A 0.3 kg ring-shaped coil must sit in its moulded case without rattling. It is 49.6 mm inside and 68.4 mm outside, with flat ends. Between each end and the case floor there is a nominal gap of 2 mm, which may vary by 0.2.

Around the same axis, a tunnel through the coil has corners at a radius of 24.3 mm, and the case's side walls stand at 34.9 mm. Fill the gap at both ends with one design. It has to stay in place while the case half is turned over during assembly. The coil must not be pressed hard, because strain harms its core. We build 100,000 transformers a year, so 200,000 of these.

Foam takes up the varying gap with little force on the core. I make it 3 mm thick: at 2 mm it is squeezed by a third, and over the range from 1.8 to 2.2 mm by 40 to 27%. It is never loose and never solid.

The ring is 51 mm inside and 67 mm outside. That keeps it 1.2 mm off the tunnel's corners and 1.4 mm off the side walls, so it drops in without folding, and it bears on most of the coil's end. The band is 8 mm wide, easy to handle and to cut cleanly on a steel-rule die. Self-adhesive sheet holds it to the case floor when that half is turned over.

CAD program (OpenSCAD, mm):

```openscad
// Packing ring.

$fn = 96;

pad_id = 51;
pad_od = 67;
pad_t = 3;  // drawn free; the coil squeezes it by a third

eps = 0.01;

difference() {
    cylinder(d = pad_od, h = pad_t);
    translate([0, 0, -eps])
        cylinder(d = pad_id, h = pad_t + 2 * eps);
}
```
